Upper body of a toy quadcopter of up to 125 g; it covers the electronics and keeps four folding arms on their posts. Datum: x towards the tail, z up from the ground, mm.
- Lower shell: walls up to this part's roof ahead of x -2.5, then a rim at z 31 to x 24 and z 19 behind. Half-widths 26.5 at x -51, 29 at -11.5, 19.6 at -2.5, 27.4 at 34.5.
- Six 1.4 x 5 screws from below: hollow hinge posts at (-20, ±22.5) ending at z 42.58 and (41, ±22.5) ending at 18.58; nose bosses at (-45.5, ±20.5), z 40.5.
- Spring leaves, tops at z 42.4 and 17.6, to be kept down at their ends, 10.3 fore and aft of each post and 3.8 inboard.
- Nose panel, held from behind at (-60.7, ±7).
- Flight board, underside at z 32.5, 28 wide, with ears out to y ±17.6 at x 20.
- Battery sliding in from the tail, 28 wide, top at z 27; its end plate, 30.8 wide with its top at z 27.4, x 61.2, closes the mouth.
- Button, 7.6 across at x -2; its tail ends at x -17, z 47.5.
- Windows: 23.4 x 4.4 in the roof at x 20.7; 14.2 x 4.2 in the tail at z 35.6.
- Arms: a knuckle 10.3 across turns round each post, its top 0.08 below the post's end. A folded front arm rests against this part.
- Lift per arm: 0.43 N.
- 300,000 a year.

A thin closed shape with many inner features, at 300,000 a year, is a job for injection moulding. I use ABS with a 1.1 mm wall. Everything inside hangs from the roof and shoulders along the draw, so only the tail window needs a slide.

Over each hinge post hangs a 3 mm boss with a 1.1 mm pilot. Its conical tip reaches 0.7 mm into the post, so the shell centres itself before the screw bites, and 3.9 mm of the screw stands in the boss. Ribs beside the boss end level with the post and stop the arm from lifting off. Short ribs end 0.2 mm above the spring leaves.

Two long ribs reach down to z 27.2 and leave 0.2 mm over the battery. They are 0.9 mm thick at their lower edge. At the roof they are 1.1 to 1.2 mm thick, as much as the wall, so they will leave sink marks. I therefore run them under the roof's creases, where the marks show least: they start at y 12.4 and lean in by 4°. From y 12.2 and at 5.5° they would lie 0.9 mm inboard of the creases by x 55, and the marks would show beside them. Aft of x 55 they ramp up, to lead the battery in. The button's hole has 0.45 mm of gap all round, and a 2 mm peg takes its tail.

The model, in build123d:

```python
"""Top shell."""

import math
from collections import namedtuple
from functools import cache
from build123d import *

WALL = 1.1
DRAFT, RIB_DRAFT = 1.0, 0.6
RIB, DEEP_RIB = 1.0, 1.3
ROOF_RIB, LEAST_DRAFT = 0.9, 0.5  # tall ribs behind the top shell's face are the thinnest that fill, and stand under its creases
PILOT_D = 1.1
BOSS_D = 3.0
SIDES = (-1, 1)
ROOF = [(-70, 16.4, 47.9), (-55, 16, 49.3), (-40, 15.5, 49.8), (-20, 14.8, 49.6), (0, 14, 48.8), (20, 13, 47.4), (36, 12, 45.4), (50, 11, 43), (66, 10, 38.6)]  # x, and y, z of the crease
ROOF_CROWN, ROOF_FALL = 1.0, 0.28
WAIST_X, WAIST_Y, SEAM_Z = -2.5, 19.8, 31
NOSE_X = -66
LID = [(-63.5, 16.2), (-51, 26.5), (-11.5, 29), (WAIST_X, WAIST_Y - 0.2)]
SKIRT_X, SKIRT_Z, HOOD_TOP = 24, 19, 52
HOOD_LOW = [(-12, 20.3), (44, 18.5), (63.3, 13.6)]
HOOD_HIGH = [(-12, 19.7), (44, 17.5), (55.4, 11.2)]
TAIL_BLEND = 2.5
SHOULDER = [(24.5, 17.2), (34.5, 27.4), (49.5, 26.5), (59.4, 15.8)]
SHOULDER_FACETS = [[(27, 18.9, 31.3), (34.5, 27.4, 25.2), (49.5, 26.5, 25.6)], [(44, 18.3, 31.5), (49.5, 26.5, 25.6), (59, 13, 30.3)]]
SHOULDER_RIBS, SHOULDER_RIB_D = (39.5, 41.5, 43.5), 1.2
BUTTON_X, BUTTON_D, BUTTON_GAP, BUTTON_LINE_X, BUTTON_LINE_Y = -2, 7.6, 0.45, 4, 2.4
PEG_X = -17
PEG_D = 2
TAIL_Z = 47.5
STRIP_X, STRIP_L, STRIP_W = 20.7, 23.4, 4.4
TAIL_WINDOW_Z, TAIL_WINDOW_W, TAIL_WINDOW_H = 35.6, 14.2, 4.2
KEEPER, KEEPER_SKEW, KEEPER_RAMP_X = (30, 12.4), 4, 55  # ribs that follow the creases hold the battery down as far as the mouth
NOSE_SCREW = (-45.5, 20.5)
NOSE_SCREW_Z, NOSE_PILOT_TOP = 40.5, 47  # where the two bosses meet, and where the upper one's core ends
GROOVE = 0.2
NOSE_PEG_X, NOSE_PEG_Y, NOSE_PEG_D = (-57.6, -60.7), 7, 2.2  # pegs of the lower and the top shell behind the insert
FRONT_X, REAR_X, PIVOT_Y = -20, 41, 22.5
FRONT_Z, REAR_Z = 32.4, 7.6
FRONT_ANGLE, REAR_ANGLE = 117.5, 59
FRONT_FOLD, REAR_FOLD = 119.9, 118  # a folded front arm rests against the top shell
FRONT_ROOT_TOP = 10.1
REAR_ROOT_TOP = 10.9
END_PLAY = 0.08
THRUST_R, THRUST_OUT, SPIGOT_L, SPIGOT_TAPER = 5.1, 4.2, 0.7, 20  # ribs bear on the knuckle's rim, and the top shell's boss enters the post
PILOT_TOP = {FRONT_X: 46.4, REAR_X: 26.8}  # the bosses are cored up to the wall
LEAF_END_AT = 5
LEAF_Z, LEAF_H, LEAF_SPAN, LEAF_HEAD = 5.7, 4.3, 18.3, 1.2
BAY_Y = 14.3
BAY_TOP = 27.2
OPENING_Y = 15.6
OPENING_TOP = 27.7
BATTERY_FACE = [(58.1, 8.6), (61.2, 27.4)]  # x, z of the end plate's lower and upper edge
BOARD_Z = 32.5
Corner = namedtuple("Corner", "name x side z angle fold hand spin hub blades")
CORNERS = [
    Corner("front left", FRONT_X, -1, FRONT_Z, -FRONT_ANGLE, FRONT_FOLD, 1, -1, -88, (-88, 69)),
    Corner("front right", FRONT_X, 1, FRONT_Z, FRONT_ANGLE, -FRONT_FOLD, -1, 1, -75, (-79, -4)),
    Corner("rear left", REAR_X, -1, REAR_Z, -REAR_ANGLE, -REAR_FOLD, -1, 1, -157, (-27, -41)),
    Corner("rear right", REAR_X, 1, REAR_Z, REAR_ANGLE, REAR_FOLD, 1, -1, -78, (108, -41)),
]


def tan(degrees):
    return math.tan(math.radians(degrees))


def whole(half):
    """The anticlockwise outline of which half is the right side."""
    return [(x, -y) for x, y in half] + [(x, y) for x, y in reversed(half) if y]


def inset(points, by):
    """An anticlockwise outline with all its sides moved inward."""
    moved = []
    for a, b, c in zip(points[-1:] + points, points, points[1:] + points[:1]):
        u, v = (Vector(b) - Vector(a)).normalized(), (Vector(c) - Vector(b)).normalized()
        shift = Vector(-u.Y - v.Y, u.X + v.X) * (by / (1 + u.dot(v)))
        moved.append((b[0] + shift.X, b[1] + shift.Y))
    return moved


def tapered(low, z0, high, z1):
    return Solid.make_loft([Wire.make_polygon([(x, y, z) for x, y in points]) for points, z in ((low, z0), (high, z1))], ruled=True)


def prism(points, z0, z1, draft=0):
    """The outline at z0, narrowing by the draft on its way to z1."""
    return tapered(points, z0, inset(points, abs(z1 - z0) * tan(draft)), z1)


def slab(xs, ys, z0, z1, draft=0):
    (x0, x1), (y0, y1) = sorted(xs), sorted(ys)
    return prism([(x0, y0), (x1, y0), (x1, y1), (x0, y1)], z0, z1, draft)


def about(middle, size):
    return middle - size / 2, middle + size / 2


def post(x, y, z0, z1, d, draft=0):
    """A round boss or core pin of diameter d at z0, narrowing by the draft on its way to z1."""
    base, h = Plane((x, y, z0), z_dir=(0, 0, z1 - z0)), abs(z1 - z0)
    return Solid.make_cone(d / 2, d / 2 - h * tan(draft), h, base) if draft else Solid.make_cylinder(d / 2, h, base)


def across(profile, y0, y1, skew=0):
    """A profile of (x, z) points drawn out from y0 to y1; skew shifts it in x for each mm of y."""
    face = Face(Wire.make_polygon([(x + skew * y0, y0, z) for x, z in profile]))
    return Solid.extrude(face, (skew * (y1 - y0), y1 - y0, 0))


def between(low, z0, high, z1, z):
    """The outline of a tapered body at the height z."""
    return [tuple(p + (q - p) * (z - z0) / (z1 - z0) for p, q in zip(a, b)) for a, b in zip(low, high)]


def pilot(x, y, z, depth):
    """The cored hole for a tapping screw, with its lead-in; a negative depth runs downward."""
    return [post(x, y, z, z + depth, PILOT_D), post(x, y, z, z + math.copysign(0.25, depth), PILOT_D + 0.3, 35)]


def root_top(c):
    return FRONT_ROOT_TOP if c.x == FRONT_X else REAR_ROOT_TOP


def collar(c):
    """Height of a hinge post's end."""
    return c.z + root_top(c) + END_PLAY


def hinge_place(c):
    return Pos(c.x, c.side * PIVOT_Y)


BODY_SCREWS = [(c.x, c.side * PIVOT_Y, collar(c) - SPIGOT_L) for c in CORNERS] + [(NOSE_SCREW[0], s * NOSE_SCREW[1], NOSE_SCREW_Z) for s in SIDES]


@cache
def roof(by=0):
    """All that lies under the creased, arched back."""
    sections = []
    for x, y, z in ROOF:
        rim = z - by - (50 - y) * ROOF_FALL
        crown = Edge.make_three_point_arc((x, -y, z - by), (x, 0, z - by + ROOF_CROWN), (x, y, z - by))
        sides = Wire.make_polygon([(x, y, z - by), (x, 50, rim), (x, 50, -20), (x, -50, -20), (x, -50, rim), (x, -y, z - by)], close=False)
        sections.append(Wire([crown, *sides.edges()]))
    return Solid.make_loft(sections)


def hood_outline(z):
    return between(whole(HOOD_LOW), SKIRT_Z, whole(HOOD_HIGH), HOOD_TOP, z)


@cache
def upper_skin(by=0):
    """The top shell as one solid: lid, hood with its blended tail, and two faceted shoulders; open at its rims when moved inward."""
    low = SKIRT_Z - by
    with BuildPart() as shoulders:
        add(prism(inset(whole(SHOULDER), by), low, SEAM_Z + 1, DRAFT))
        for s in SIDES:
            for facet in SHOULDER_FACETS:
                a, b, c = (Vector(x, s * y, z) for x, y, z in facet)
                split(bisect_by=Plane(a, z_dir=(c - a).cross(b - a) * s).offset(-by), keep=Keep.BOTTOM)
    with BuildPart() as skin:
        add(tapered(inset(hood_outline(low), by), low, inset(hood_outline(HOOD_TOP), by), HOOD_TOP))
        if by:
            add(slab((NOSE_X - 3, WAIST_X), (-35, 35), 0, 60))
        else:
            add(slab((-20, WAIST_X), (-30, 30), 0, 60), mode=Mode.SUBTRACT)
            with BuildSketch(Plane.XY.offset(SEAM_Z)):
                with BuildLine():
                    Polyline(*[(x, -y) for x, y in LID], *reversed(LID))
                    ThreePointArc(LID[0], (NOSE_X, 0), (LID[0][0], -LID[0][1]))
                make_face()
            extrude(amount=HOOD_TOP - SEAM_Z)
        add(roof(by), mode=Mode.INTERSECT)
        tail = [e for e in skin.edges() if e.center().X > HOOD_LOW[1][0] + 0.2 and e.center().Z > SKIRT_Z + 1]
        fillet([e for e in tail if abs((e @ 0).Y - (e @ 1).Y) > 0.9 or e.length < 2], TAIL_BLEND - by)
        add(shoulders.part)
    return skin.part


def spigot(c, play=0):
    """The conical tip of the top shell's boss, which finds the hinge post and seats in it."""
    return hinge_place(c) * post(0, 0, collar(c), collar(c) - SPIGOT_L, BOSS_D + play, SPIGOT_TAPER)


def roof_outline(sketch, z=40):
    """A sketch drawn up through the roof."""
    return [Solid.extrude(Pos(0, 0, z) * face, (0, 0, HOOD_TOP - z)) for face in sketch.faces()]


def strip(grow=0):
    with BuildSketch() as outline:
        with Locations((STRIP_X, 0)):
            RectangleRounded(STRIP_L + 2 * grow, STRIP_W + 2 * grow, 1.4 + grow)
    return roof_outline(outline.sketch)[0]


def tail_opening(grow=0, x=56.5):
    with BuildSketch(Plane.YZ.offset(x)) as outline:
        with Locations((0, TAIL_WINDOW_Z)):
            RectangleRounded(TAIL_WINDOW_W + 2 * grow, TAIL_WINDOW_H + 2 * grow, 0.8 + grow)
    return Solid.extrude(outline.sketch.face(), (40, 0, 0))


with BuildPart() as shell:
    add(upper_skin())
    add(upper_skin(WALL), mode=Mode.SUBTRACT)
    add([slab((-10, SKIRT_X), (-30, 30), SEAM_Z, 0, -DRAFT), slab((45, 70), (-OPENING_Y, OPENING_Y), OPENING_TOP, 0, -RIB_DRAFT)], mode=Mode.SUBTRACT)
    (x0, y0), (x1, y1) = SHOULDER[1:3]
    add([post(x, s * (y0 + (y1 - y0) * (x - x0) / (x1 - x0) - 0.25), SKIRT_Z, 24.8, SHOULDER_RIB_D, DRAFT) for x in SHOULDER_RIBS for s in SIDES])

    # screw bosses with their thrust ribs, back walls of the front pockets, keepers for the leaves, battery and nose insert, and the button's peg
    hung, rib = [], about(0, RIB)
    for c in CORNERS:
        top, head = HOOD_TOP if c.x == FRONT_X else SEAM_Z + 0.2, LEAF_END_AT - LEAF_HEAD
        hinge = [post(0, 0, collar(c), top, BOSS_D, -LEAST_DRAFT), slab(about(0, 2 * THRUST_R), rib, collar(c), top, -LEAST_DRAFT), slab(rib, (0, c.side * THRUST_OUT), collar(c), top, -LEAST_DRAFT)]
        hinge += [slab(about(s * (LEAF_SPAN + DEEP_RIB + RIB) / 2, RIB), about(-c.side * head, 1.8), c.z + LEAF_Z + LEAF_H + 0.2, top, -LEAST_DRAFT) for s in SIDES]
        hung += [hinge_place(c) * feature for feature in hinge]
    for s in SIDES:
        hung += [post(NOSE_SCREW[0], s * NOSE_SCREW[1], NOSE_SCREW_Z, HOOD_TOP, BOSS_D, -LEAST_DRAFT), slab(about(NOSE_PEG_X[1], NOSE_PEG_D), about(s * NOSE_PEG_Y, RIB), 46.3, HOOD_TOP, -DRAFT)]
        hung.append(slab((FRONT_X + LEAF_SPAN / 2 + RIB, WAIST_X), about(s * (BAY_Y + 0.5), RIB), BOARD_Z, HOOD_TOP, -LEAST_DRAFT))
        hung.append(Pos(KEEPER[0], s * KEEPER[1]) * Rot(0, 0, -s * KEEPER_SKEW) * slab((0, 35), about(0, ROOF_RIB), BAY_TOP, HOOD_TOP, -LEAST_DRAFT))
    hung += [post(PEG_X, 0, TAIL_Z - 0.5, HOOD_TOP, PEG_D), slab(about(PEG_X, RIB), about(0, 2 * PEG_D), TAIL_Z + RIB, HOOD_TOP)]
    within = upper_skin(WALL / 2) + slab((SKIRT_X, SHOULDER[2][0] + 4), (-30, 30), 0, SKIRT_Z + 1)
    add([feature & within for feature in hung] + [spigot(c) for c in CORNERS])
    tops = [PILOT_TOP[c.x] for c in CORNERS] + 2 * [NOSE_PILOT_TOP]
    add([hole for (x, y, z), top in zip(BODY_SCREWS, tops) for hole in pilot(x, y, z, top - z)], mode=Mode.SUBTRACT)
    lip = BATTERY_FACE[1][0]  # ramps on the keepers, and a chamfer on the lip, lead the battery in
    add(across([(KEEPER_RAMP_X, BAY_TOP), (lip - 1.4, OPENING_TOP), (lip - 0.5, OPENING_TOP), (lip + 0.5, OPENING_TOP + 1), (lip + 0.5, 20), (KEEPER_RAMP_X, 20)], -OPENING_Y, OPENING_Y), mode=Mode.SUBTRACT)

    add([post(BUTTON_X, 0, 40, HOOD_TOP, BUTTON_D + 2 * BUTTON_GAP), strip(), tail_opening()], mode=Mode.SUBTRACT)
    add([slab((BUTTON_X + 2, BUTTON_LINE_X), about(s * BUTTON_LINE_Y, 0.7), 40, HOOD_TOP) - roof(GROOVE) for s in SIDES], mode=Mode.SUBTRACT)

result = shell.part
```
